Background: this housing covers the cable entry on top of a ceiling-hung robot and carries its two connectors. Datum: its axis on the flange's top face, x toward the service opening.

Requirements:
- Flange: M5 threads on a 100 mm radius, every 45° from 67.5° to 292.5°; 6 mm pins at ±22.5°
- Sealed on the flange by a 2 mm foam ring, 186 mm outside, that works at 1.3 mm
- Connector plate 136 mm wide, from z = 34 to 167, with M4 screws at y = ±62, z = 72 and 145, also on 2 mm foam
- A circuit board on that plate's back, 105 mm wide from z = 62 to 157 with 5 mm corner radii, goes in with it
- Power socket on the +y side at z = 116: M36 neck with a flat 16.3 mm from its axis, whose ends are rounded to 9 mm radius, 48 mm collar inside, 46 mm ring nut outside
- M6 earth screw inside
- Cable loops reach out to 83 mm radius and up to z = 158, all within y = ±30
- Headroom 250 mm; IP55; visible; 200 a year

The cable loops set the inside: 85 mm radius and 162 mm high. With a 5 mm wall that makes a can 180 mm across and 167 mm high. Investment casting in A356 gives this wall, the flat boss and the window in one piece, smooth enough to polish; foot, top, plate face and socket seat are milled.

The boss stands out to x = 110 and gives the plate a flat face. Its window is 106 × 117 mm, so the 105 mm board passes through.

On the +y side a pad thickens the wall inside. A 50 mm recess from outside leaves a 7 mm seat for the socket and hides its nut. The hole copies the neck's flat, so the socket can't turn. The pad's lower end takes the earth screw.

Foot and boss have rebates 1.3 mm deep. Metal meets metal round the foam, which is always squeezed by the same 35%. The pins sit under the boss, where no driver reaches a screw.

The model, in CadQuery:

```python
"""Connector housing."""

import math
import cadquery as cq

PITCH = {3: 0.5, 4: 0.7, 5: 0.8, 6: 1, 8: 1.25, 10: 1.5, 12: 1.75, 16: 2}
CORE = {3: 2.5, 4: 3.3, 5: 4.2, 6: 5, 8: 6.8, 10: 8.5, 12: 10.2, 16: 14}
CLEAR = {3: 3.4, 4: 4.5, 5: 5.5, 6: 6.6, 8: 9, 10: 11, 12: 13.5}
LEAD_IN = 0.5
FOAM_FITTED = 1.3
HOUSING_D, HOUSING_H, HOUSING_WALL, HOUSING_BLEND = 180, 167, 5, 2
FOOT_D, FOOT_T, FOOT_SCREW_R, FOOT_SCREWS, FOOT_THREAD = 216, 5, 100, 8, 13
FOOT_SEAL_D = 186
FOOT_PIN_D = 6
FOOT_PIN_PLAY = 0.1
BOSS_FACE, BOSS_W, BOSS_LOW, BOSS_THREAD = 110, 136, 34, 11
WINDOW_W, WINDOW_LOW, WINDOW_HIGH, WINDOW_R, WINDOW_SEAL = 106, 42, 159, 6, 4
INLET_D, INLET_Z = 50, 116
INLET_FLOOR, INLET_PAD, INLET_PAD_W, INLET_PAD_LOW = 74, 67, 60, 66
INLET_THREAD = 36
INLET_FLAT = 16.3
INLET_CORNER = 9
INLET_PLAY = 0.2
HOUSING_EARTH_AT = (0, 76)
PANEL_SCREWS = [(y, z) for y in (-62, 62) for z in (72, 145)]


def polar(radius, angle):
    return radius * math.cos(math.radians(angle)), radius * math.sin(math.radians(angle))


def circle_of(radius, count, start=0):
    return [polar(radius, start + 360 * i / count) for i in range(count)]


FOOT_HOLES = circle_of(FOOT_SCREW_R, FOOT_SCREWS, 180 / FOOT_SCREWS)
FOOT_PINS, FOOT_BOLTS = [FOOT_HOLES[0], FOOT_HOLES[-1]], FOOT_HOLES[1:-1]


def hole(points, d, depth):
    """Along the workplane's normal from each of its points."""
    return points.circle(d / 2).extrude(depth)


def seat(points, d, depth, lead=LEAD_IN):
    """A bore that something fits, with its lead-in."""
    return hole(points, d, depth).union(points.circle(d / 2 + lead).extrude(lead, taper=45))


def drilled_for(d, depth):
    return depth + 3 * PITCH[d]


def tapped(points, d, depth):
    return hole(points, d, depth).union(hole(points, CORE[d], drilled_for(d, depth)))


def housing_outside():
    return (
        cq.Workplane("XY")
        .circle(HOUSING_D / 2)
        .extrude(HOUSING_H)
        .union(cq.Workplane("XY").circle(FOOT_D / 2).extrude(FOOT_T))
        .edges("%CIRCLE")
        .filter(lambda e: abs(e.Center().z - FOOT_T) < 1e-3 and e.radius() < FOOT_D / 2 - 1)
        .fillet(HOUSING_BLEND)
        .union(
            cq.Workplane("XY", origin=(0, 0, BOSS_LOW))
            .box(BOSS_FACE, BOSS_W, HOUSING_H - BOSS_LOW, centered=(False, True, False))
        )
        .edges("%CIRCLE")
        .filter(lambda e: abs(e.Center().z - BOSS_LOW) < 1e-3)
        .fillet(HOUSING_BLEND)
    )


def housing_room():
    # Pad that carries the power socket and the housing's earth screw
    pad = cq.Workplane("XY", origin=(0, INLET_PAD, INLET_PAD_LOW)).box(
        INLET_PAD_W, HOUSING_D, HOUSING_H, centered=(True, False, False)
    )
    # All edges but the open rim and the cylinder's seam
    return (
        cq.Workplane("XY")
        .circle(HOUSING_D / 2 - HOUSING_WALL)
        .extrude(HOUSING_H - HOUSING_WALL)
        .cut(pad)
        .edges("not(<Z or >X)")
        .fillet(HOUSING_BLEND)
    )


def window(x, depth, margin=0):
    return (
        cq.Workplane("YZ", origin=(x, 0, (WINDOW_LOW + WINDOW_HIGH) / 2))
        .rect(WINDOW_W + 2 * margin, WINDOW_HIGH - WINDOW_LOW + 2 * margin)
        .extrude(depth)
        .edges("|X")
        .fillet(WINDOW_R + margin)
    )


def inlet_neck(margin=0):
    """The power socket's neck with its flat."""
    r, flat, corner = INLET_THREAD / 2 + margin, INLET_FLAT + margin, INLET_CORNER + margin
    # Centre of the corner's arc, and where that arc meets the neck's circle
    cx = flat - corner
    cy = math.sqrt((r - corner) ** 2 - cx**2)
    tx, ty = cx * r / (r - corner), cy * r / (r - corner)
    return (
        cq.Workplane("XZ", origin=(0, INLET_FLOOR, INLET_Z))
        .moveTo(flat, -cy)
        .lineTo(flat, cy)
        .tangentArcPoint((tx, ty), relative=False)
        .threePointArc((-r, 0), (tx, -ty))
        .tangentArcPoint((flat, -cy), relative=False)
        .close()
        .extrude(INLET_FLOOR - INLET_PAD)
    )


inlet = cq.Workplane("XZ", origin=(0, HOUSING_D / 2, INLET_Z))
earth = cq.Workplane("XY", origin=(0, 0, INLET_PAD_LOW)).pushPoints([HOUSING_EARTH_AT])
panel = cq.Workplane("ZY", origin=(BOSS_FACE, 0, 0)).pushPoints([(z, y) for y, z in PANEL_SCREWS])

housing = (
    housing_outside()
    .cut(housing_room())
    .cut(window(0, BOSS_FACE))
    .cut(window(BOSS_FACE - FOAM_FITTED, FOAM_FITTED, WINDOW_SEAL))
    .cut(hole(inlet, INLET_D, HOUSING_D / 2 - INLET_FLOOR))
    .cut(inlet_neck(INLET_PLAY))
    .cut(tapped(earth, 6, FOOT_THREAD))
    # The foot bears on the flange metal to metal, round the gasket's rebate.
    .cut(hole(cq.Workplane("XY"), FOOT_SEAL_D, FOAM_FITTED))
    .cut(tapped(panel, 4, BOSS_THREAD))
    .cut(hole(cq.Workplane("XY").pushPoints(FOOT_BOLTS), CLEAR[5], FOOT_T))
    .cut(seat(cq.Workplane("XY").pushPoints(FOOT_PINS), FOOT_PIN_D + FOOT_PIN_PLAY, FOOT_T))
)

result = housing
```
